- Locks the squeeze lever of a fire extinguisher until someone pulls this part out by hand.
- Datum: the valve's middle plane; distances run out to both sides along the line of the holes.
- Lever cheeks: 2 mm thick, outer faces at 12.7 mm. Handle cheeks inside them: 2 mm thick, outer faces at 10.2 mm. All four have 4.5 mm holes, and the lever may sag a little out of line when the part goes in.
- A squeeze on the locked lever puts 640 N across it, shared by both sides.
- A seal's cord, 1.5 mm thick, is looped through its pull end and snaps at 50 N. The cord must not slip off.
- Hung for years in damp air.
- 200,000 a year.

Damp air and a bending load point to cold-drawn stainless 304 wire, bent in one piece. At 4 mm it fits the 4.5 mm holes. Each side carries 320 N between cheeks whose middles are 2.5 mm apart: 320 x 2.5/6.28 = 127 MPa, against a yield of about 450.

The straight shank is 38.5 mm long and stands more than 8 mm out of the far cheek. Its tip is chamfered by 1.5 mm to a blunt point, which lifts a sagging lever's hole into line.

The pull end is a ring with 22 mm inside, enough for a finger. Two bends of 6 mm radius bring it in line with the shank, so the pull is straight. The wire's end runs back along the shank for 4 mm with a gap of 0.2 mm. The 1.5 mm cord can't pass that gap, so the ring needs no weld.

CAD program (FreeCAD, mm):

```python
"""Safety pin. Its tip is at the origin and its shank runs along +Y, the line of the holes; the valve's middle plane lies at y = 21."""

import FreeCAD as App
import Part
from FreeCAD import Vector
from math import acos, cos, sin

PIN_D = 4
PIN_POINT = 1.5
PIN_SHANK, PIN_BEND_R, PIN_RING_R = 38.5, 6, 13
PIN_LEG, PIN_GAP = 4, 0.2  # the wire's end lies against the shank and closes the ring, so that the seal's cord can't slip out
PIN_BEND = acos((PIN_BEND_R + (PIN_D + PIN_GAP) / 2) / (PIN_BEND_R + PIN_RING_R))

leg_x = PIN_D + PIN_GAP
bend_x = PIN_BEND_R * (1 - cos(PIN_BEND))
bend_y = PIN_SHANK + PIN_BEND_R * sin(PIN_BEND)
mid_x = PIN_BEND_R * (1 - cos(PIN_BEND / 2))
mid_y = PIN_SHANK + PIN_BEND_R * sin(PIN_BEND / 2)
ring_top = PIN_SHANK + (PIN_BEND_R + PIN_RING_R) * sin(PIN_BEND) + PIN_RING_R

shank_end = Vector(0, PIN_SHANK, 0)
ring_start = Vector(-bend_x, bend_y, 0)
ring_end = Vector(leg_x + bend_x, bend_y, 0)
leg_start = Vector(leg_x, PIN_SHANK, 0)

wire = Part.Wire([
    Part.LineSegment(Vector(0, 0, 0), shank_end).toShape(),
    Part.Arc(shank_end, Vector(-mid_x, mid_y, 0), ring_start).toShape(),
    Part.Arc(ring_start, Vector(leg_x / 2, ring_top, 0), ring_end).toShape(),
    Part.Arc(ring_end, Vector(leg_x + mid_x, mid_y, 0), leg_start).toShape(),
    Part.LineSegment(leg_start, Vector(leg_x, PIN_SHANK - PIN_LEG, 0)).toShape(),
])

profile = Part.Wire([Part.makeCircle(PIN_D / 2, Vector(0, 0, 0), Vector(0, 1, 0))])
pin = wire.makePipeShell([profile], True, False)
end_edges = [e for f in pin.Faces if isinstance(f.Surface, Part.Plane) for e in f.Edges]
pin = pin.makeChamfer(PIN_POINT, end_edges)

result = pin
Part.show(result)
```
